- Body of a sealed box under a robot's deck; it holds about 3 kg of electronics. A lid closes the top, corner angles the corners, and a hatch the floor.
- Datum: mid-width (x), the deck's front face (y, rearward), the lid's underside (depth).
- Lid: 370 wide, y = -22 to 352. M6 screws at x = ±176, y = 15, 120 and 215.
- Hatch: 316 x 342, centred at y = 165, with twelve M5 screws 10 inside its edge. Units pass through the floor.
- Cable entries 92 x 22 at depth 61.5: front x = 90, rear x = ±90. Rear holes: 16.2 at x = -128 and -98, depth 29.5; 12.2 at x = -14, depth 81.5.
- Left wall: 4 mm studs, y (depths): 22 (36.5, 111.5); 68 (66.5, 141.5); 117 (33.5, 108.5); 213 (69.5, 144.5).
- Room: x = ±190, depth 195.
- Rain, mud. 20 a year.

Twenty boxes a year do not pay for a mould, and the openings suit a laser. One blank of 2 mm 5052-H32 gives the floor, four walls and their outward flanges. The alloy folds at a 2 mm radius and welds well, which the corner angles and the lid need.

The inside is 320 x 346 mm and 163.5 mm deep. The flanges end flush with the lid's edges, so an edge weld runs along each side. Those on the sides are wider and take the six M6 screws, so the screws hang box and lid together. But their holes lie 9 mm inside the edge weld, and with that weld alone water can creep from them between flange and lid into the box. So once the box is coated, and before the units go in, a bead of polyurethane sealant fills the 4 mm groove where the walls meet the lid, all round the inside. At the corners it runs along the tops of the angles, which cover the groove's ends.

The floor is cut away to an opening of 276 x 302 mm. The rim that is left carries twelve 6.4 mm holes for clinch nuts, so the hatch's screws find steel threads in thin sheet. With the opening underneath, rain cannot lie on its seal, and units go in from below.

The part in CadQuery (millimetres):

```python
"""Electronics box. x and y are the brief's; z runs up from the floor's underside, and the lid's underside is at z = 165.5.

The constants give heights above the ground, where the floor's underside is at 976.
"""

import math
import cadquery as cq

CLEAR = {6: 6.6}
RIVET_HEAD = {6: 1.5}
CLINCH = {5: (6.4, 8.7, 2)}  # self-clinching nuts: shank, body, height
DECK_UNDER = 1145
HUNG = DECK_UNDER - RIVET_HEAD[6]
NARROW = 30
TIE_AHEAD = 95  # a tie beam lies so far ahead of each axle beam
LEG_Y = 215
BOX_HALF, BOX_FRONT, BOX_BACK, BOX_FLOOR, BOX_T, BOX_BOLT = 160, -8, 338, 978, 2, 176
BOX_BOLT_Y = (NARROW / 2, LEG_Y - TIE_AHEAD, LEG_Y)  # the box and the tank trays hang from three beams
BOX_TOP = HUNG - BOX_T
BOX_LEDGE, HANGER_LEDGE = 14, 25
BOX_MID, BOX_RIM = (BOX_FRONT + BOX_BACK) / 2, 20  # the whole floor but this rim is the service hatch
HATCH = (2 * BOX_HALF - 4, BOX_BACK - BOX_FRONT - 4)
HATCH_SPANS = 3
CONTACTOR_FEET, CONTACTOR_Y = ((-15, -23), (15, 23)), 45
FUSES_FEET, FUSES_Y = ((-18, -48), (18, 48)), 165
WALL_ROWS = (1090, 1015)  # on the left wall: the battery bus above, the drive bus below
ENTRY_Z = 1080
ENTRY_X = 90
ENTRY_CUT = (92, 22)
GLAND_X, GLAND_Z, TOW_SOCKET = (-128, -98), 1112, (-14, 1060)

GROUND = BOX_FLOOR - BOX_T  # height of z = 0
BEND = 2  # inside radius


def wall(plane, origin, width, ledge):
    """A wall with its two bends and its ledge, drawn outward from the floor's edge."""
    outer, top = BEND + BOX_T, BOX_TOP - GROUND
    bend_z, lip_x, end = top - outer, outer + BEND, ledge + BEND
    s = math.sqrt(0.5)
    return (
        cq.Workplane(plane, origin=origin)
        .moveTo(0, 0)
        .threePointArc((outer * s, outer - outer * s), (outer, outer))
        .lineTo(outer, bend_z)
        .threePointArc((lip_x - BEND * s, bend_z + BEND * s), (lip_x, top - BOX_T))
        .lineTo(end, top - BOX_T)
        .lineTo(end, top)
        .lineTo(lip_x, top)
        .threePointArc((lip_x - outer * s, bend_z + outer * s), (BEND, bend_z))
        .lineTo(BEND, outer)
        .threePointArc((BEND * s, outer - BEND * s), (0, BOX_T))
        .close()
        .extrude(width / 2, both=True)
    )


def hatch_points():
    x, y = (size / 2 - BOX_RIM / 2 for size in HATCH)
    corners = [(-x, BOX_MID - y), (x, BOX_MID - y), (x, BOX_MID + y), (-x, BOX_MID + y)]
    return [
        (a[0] + (b[0] - a[0]) * k / HATCH_SPANS, a[1] + (b[1] - a[1]) * k / HATCH_SPANS)
        for a, b in zip(corners, corners[1:] + corners[:1])
        for k in range(HATCH_SPANS)
    ]


def entry_cut(x, y):
    return (
        cq.Workplane("XY")
        .box(ENTRY_CUT[0], 4 * BOX_T, ENTRY_CUT[1])
        .edges("|Y")
        .fillet(8)
        .translate((x, y, ENTRY_Z - GROUND))
    )


# Floor, with the hatch opening and its clinch nuts
half, back = HATCH[0] / 2, BOX_BACK - 2
floor = cq.Workplane("XY", origin=(0, BOX_MID, 0)).rect(*HATCH).extrude(BOX_T)
opening = (
    cq.Workplane("XY", origin=(0, BOX_MID, 0))
    .rect(HATCH[0] - 2 * BOX_RIM, HATCH[1] - 2 * BOX_RIM)
    .extrude(BOX_T)
    .edges("|Z")
    .fillet(10)
)
nuts = cq.Workplane("XY").pushPoints(hatch_points()).circle(CLINCH[5][0] / 2).extrude(BOX_T)
floor = floor.cut(opening).cut(nuts)

# The bends under the lid leave a groove of 4 mm inside, which is filled with sealant: the M6 holes lie inside the edge weld
right = wall("XZ", (half, BOX_MID, 0), HATCH[1] - 2, HANGER_LEDGE).edges("|Z").edges(">X").fillet(3)
hangers = (
    cq.Workplane("XY")
    .pushPoints([(BOX_BOLT, y) for y in BOX_BOLT_Y])
    .circle(CLEAR[6] / 2)
    .extrude(BOX_TOP - GROUND + 1)
)
right = right.cut(hangers)
left = right.mirror("YZ")

# Studs of the fuse blocks and contactors
studs = [
    (y + foot[1], z - foot[0] - GROUND)
    for y, feet in ((FUSES_Y, FUSES_FEET), (CONTACTOR_Y, CONTACTOR_FEET))
    for z in WALL_ROWS
    for foot in feet
]
left = left.cut(
    cq.Workplane("YZ", origin=(-BOX_HALF, 0, 0)).pushPoints(studs).circle(4 / 2).extrude(2 * BOX_T, both=True)
)

# End walls, with the cable entries, glands and tow socket
rear = wall("YZ", (0, back, 0), HATCH[0] - 2, BOX_LEDGE).edges("|Z").edges(">Y").fillet(3)
front = rear.mirror("XZ", (0, BOX_MID, 0)).cut(entry_cut(ENTRY_X, BOX_FRONT - BOX_T / 2))
for x in (-ENTRY_X, ENTRY_X):
    rear = rear.cut(entry_cut(x, BOX_BACK + BOX_T / 2))
ports = [(x, GLAND_Z, 16.2) for x in GLAND_X] + [(*TOW_SOCKET, 12.2)]
for x, z, d in ports:
    rear = rear.cut(
        cq.Workplane("XZ", origin=(x, BOX_BACK, z - GROUND)).circle(d / 2).extrude(2 * BOX_T, both=True)
    )

result = floor.union(front).union(rear).union(left).union(right)
```
